At each end of a stator, the coil ends of two phases lie in rings, one round the other, with pulses of 600 V from the inverter between them. Something has to separate them.

The inner ring fills radius 68.5 to 78, the outer one 78.5 to 86.5. Both arch from 11 to 26 above the end of the iron; below that the wires run down into their slots. The outer ring has two gaps of about 41° without a coil. At the stator's rear end the link between its coils, 3 thick, crosses one of them at radius 81 to 84. The separator goes on from the end, after the outer ring is in place and before the inner one is drawn in. Lacing and resin hold everything later. The copper reaches 120 °C. Quantity: 10,000 a year.

Only 0.5 lies between the two rings, so the barrier is a strip of 0.5 PET film. It is cut on a steel-rule die and rolled hot to radius 78, so it lies along the inside of the outer coils while the inner ones are drawn in.

The strip is 16.5 wide. It starts 11 above the iron, where the coils gather into their rings, and ends at 27.5, which is 1.5 beyond the copper.

A closed ring would need an exact fit. This one runs 352° round and goes on as a straight tail of 24 that laps its own start by about 13. The lap is double thickness and stands outward, so it is turned into a gap of the outer ring, where there is room for it. At the rear end that must be the gap without the link: the tail's tip stands out to radius 82, and would run into the link in the other.

The model, in FreeCAD:

```python
"""Outer phase barrier. A strip of film round the outside of a phase's coil ends. Its tail laps its start where the next tier has no coil. z = 0 is the strip's edge toward the iron, 11 above the iron's end."""

import FreeCAD as App
import Part
from FreeCAD import Vector

TIERS = {"U": (78.5, 86.5), "V": (68.5, 78), "W": (56.5, 68)}  # the radii between which each phase's coil ends lie
KNEE_H = 11
HEAD_H = 26
BARRIER_T, BARRIER_ANGLE, BARRIER_TAIL, BARRIER_TOP = 0.5, 352, 24, HEAD_H + 1.5  # the ends lap by 13
BARRIER_W = BARRIER_TOP - KNEE_H
phase = "V"

inside = TIERS[phase][1]
outside = inside + BARRIER_T
Z = Vector(0, 0, 1)

# the tail runs on straight from the end of the arc
turn = App.Rotation(Z, BARRIER_ANGLE)
tail = [
    turn.multVec(Vector(x, y, 0))
    for x, y in [(inside, 0), (inside, BARRIER_TAIL), (outside, BARRIER_TAIL), (outside, 0)]
]

profile = Part.Wire([
    Part.makeCircle(inside, Vector(0, 0, 0), Z, 0, BARRIER_ANGLE),
    Part.makeLine(tail[0], tail[1]),
    Part.makeLine(tail[1], tail[2]),
    Part.makeLine(tail[2], tail[3]),
    Part.makeCircle(outside, Vector(0, 0, 0), Z, 0, BARRIER_ANGLE),
    Part.makeLine(Vector(outside, 0, 0), Vector(inside, 0, 0)),
])
barrier = Part.Face(profile).extrude(Vector(0, 0, BARRIER_W))

result = barrier
Part.show(result)
```
